A rubber track is tensioned by an M20 bolt whose nut turns between two cross walls. The nut pushes on one wall to tighten and on the other to draw back. We need that wall, four to a machine, 600 a year.

Measured from the bolt's axis:
- the track beam's flat top lies 32 mm below
- a sheet steel roof lies 37.5 mm above; at the more loaded wall only a strip 60 mm wide is left of it
- the side walls' inner faces are 46.5 mm to each side, with an inside bend of 4 mm under the roof; at the more loaded wall the sides are open for a spanner
- the bolt slides through without turning
- the nut is 30 mm across flats and presses with up to 11.3 kN when a stone jams the track
- mud and water reach it

The space fixes the outline: 93 x 69.5 mm, with two 5 mm corners that clear the roof's bends, and a 22 mm clearance hole for the bolt. What is left to choose is the thickness.

The more loaded wall is held only at foot and head, so I take it as a beam over 69.5 mm with the nut's force 32 mm from one end: 11,300 x 32 x 37.5 / 69.5 = 195 Nm. Beside the hole 71 mm of width remain. At 12 mm that gives 195,000 / (71 x 12² / 6) = 114 MPa, half the yield of S235. At 8 mm it would be 258 MPa, and the plate would bend.

It is laser-cut from S235 plate with no further machining, and welded to beam and roof. Both walls of a pair are the same piece.

The model, in FreeCAD:

```python
"""Bulkhead, drawn lying flat: the origin is on the bolt's axis, y points to the roof, and z runs through the plate."""

import FreeCAD as App
import Part
from FreeCAD import Vector

CLEAR = {3: 3.4, 4: 4.5, 5: 5.5, 6: 6.6, 8: 9, 10: 11, 12: 13.5, 20: 22}  # clearance holes, ISO 273
IDLER_Z = 237
BEAM_TOP = 205
FORK_IN = 38
FORK_T = 8
FORK_TOP = 37
GUIDE_T = 4
GUIDE_PLAY = 0.5
BULKHEAD_T = 12

GUIDE_IN, GUIDE_TOP = FORK_IN + FORK_T + GUIDE_PLAY, IDLER_Z + FORK_TOP + GUIDE_PLAY

low, high = BEAM_TOP - IDLER_Z, GUIDE_TOP - IDLER_Z

plate = Part.makeBox(2 * GUIDE_IN, high - low, BULKHEAD_T, Vector(-GUIDE_IN, low, 0))
corners = [e for e in plate.Edges if abs(e.CenterOfMass.z - BULKHEAD_T / 2) < 0.01 and e.CenterOfMass.y > high - 0.01]
plate = plate.makeFillet(GUIDE_T + 1, corners)

result = plate.cut(Part.makeCylinder(CLEAR[20] / 2, BULKHEAD_T))
Part.show(result)
```
